We need a small piece that holds a plastic body cover to a steel frame, six per robot, 6,000 a year. The cover is 3 mm ABS and its outside must stay unbroken. The frame offers a 3 mm flange, roughly square to the cover, whose edge stops 12 mm short of the cover's inner face. It has a 4.5 mm hole, 18 mm in from that inner face, and the screw comes from behind the flange. Your piece sits on the flange's front. The cover's free edge lies 18 mm behind that front face, and going that way the wall leans outward by about 2°. Allow 50 N per piece for a hand pulling at the cover. It lives indoors, with splashes of cleaning water.

With no hole allowed in the cover, one leg has to be glued to it and the other screwed to the frame: an angle, laser-cut and bent from 4 mm stainless 304, which needs no coating under the adhesive. It is 24 mm wide. The screwed leg reaches 26 mm in and has an M4 thread 18 mm from the cover; 4 mm of metal holds that thread without a nut, which nobody could reach behind a closed cover. The glued leg runs 22 mm back over the flange's edge, as far as the cover goes, and is bent 2° off square so that it lies flat on the leaning wall. Past the bend, about 14 × 24 mm is flat, so 50 N pulls at 0.15 MPa on average. The same pull, 13 mm from the screwed leg, bends it at 650 / 64 = 10 MPa.

The model, in build123d:

```python
"""Cover bracket. One leg is glued to the cover, the other is screwed to the frame.

z = 0 is the cover's inner face, less the glue, and z points out of the robot. y = 0 is the front of the screwed leg, and -y points back:
the front face of the frame's flange is at y = -4, and the cover's free edge at y = -22.
"""

import math
from build123d import *

WALL = 3  # vacuum-formed ABS
GLUE = 0.1  # bond line between the glued leg and the cover
BASE_DRAFT = 2
SIDES = (1, -1)
X, Y, Z = Vector(1, 0, 0), Vector(0, 1, 0), Vector(0, 0, 1)


def at(x, y, z, way=Z):
    """A place whose z points this way; a screw put there has its head on that side."""
    return Location(Plane((x, y, z), Y if abs(Vector(way).X) > 0.9 else X, way))


def drill(places, d, deep=12, above=1):
    """Holes from each place along its -z."""
    add([Solid.make_cylinder(d / 2, deep + above, Plane(p).offset(-deep)) for p in places], mode=Mode.SUBTRACT)


def outline(points, radius=0):
    """A flat shape; a third number rounds that corner differently."""
    edges, corners = [], []
    for k, point in enumerate(points):
        p, a, b = (Vector(*points[i % len(points)][:2]) for i in (k, k - 1, k + 1))
        r, u, v = point[2] if len(point) > 2 else radius, (a - p).normalized(), (b - p).normalized()
        half = math.radians(u.get_angle(v)) / 2
        corners.append((p + u * (r / math.tan(half)), p + (u + v).normalized() * (r / math.sin(half) - r), p + v * (r / math.tan(half)), r))
    for (a, m, b, r), following in zip(corners, corners[1:] + corners[:1]):
        edges += [Edge.make_three_point_arc(a, m, b)] if r else []
        edges += [Edge.make_line(b, following[0])] if (b - following[0]).length > 1e-6 else []
    face = Face(Wire(edges))
    return face if face.normal_at().Z > 0 else -face


def bent(line, t, r=None):
    """The section of a sheet whose middle runs through these points, with the inner radius r at each bend."""
    p, r, sides = [Vector(*v) for v in line], r or t, []
    ways = [(b - a).normalized() for a, b in zip(p, p[1:])]
    for s in SIDES:
        side = []
        for k, point in enumerate(p):
            u, v = ways[max(k - 1, 0)], ways[min(k, len(ways) - 1)]
            corner = point + Z.cross(u + v) * (s * t / 2 / (1 + u.dot(v)))
            side.append((corner.X, corner.Y, 0 if k in (0, len(ways)) else r if u.cross(v).Z * s > 0 else r + t))
        sides.append(side)
    return outline(sides[0] + sides[1][::-1])


def prism(face, plane, start, end, mode=Mode.ADD):
    """Extrudes a flat shape from start to end along the plane's normal."""
    with BuildSketch(plane.offset(start), mode=Mode.PRIVATE) as sketch:
        add(face)
    extrude(sketch.sketch, amount=end - start, dir=plane.z_dir, mode=mode)


SIDE_VIEW = Plane.YZ
BRACKET_T = 4
BRACKET_HOLE = 18
BRACKET_LEG = 22
LEAN = math.tan(math.radians(BASE_DRAFT))
TAIL_SCREW_DROP = 15.5
TAIL_SCREW = Pos(0, -TAIL_SCREW_DROP, WALL + GLUE + (TAIL_SCREW_DROP + WALL) * LEAN) * Rot(-BASE_DRAFT, 0, 0)  # for another bracket; not used while hole is set
hole = 4

t = BRACKET_T
with BuildPart() as bracket:
    prism(bent([(-t / 2, -BRACKET_HOLE - 8), (-t / 2, -t / 2), (-BRACKET_LEG, -t / 2 + (BRACKET_LEG - 1) * LEAN)], t), SIDE_VIEW, -12, 12)
    drill([at(0, 0, -BRACKET_HOLE, Y) if hole else TAIL_SCREW], hole or 4)

result = bracket.part
```
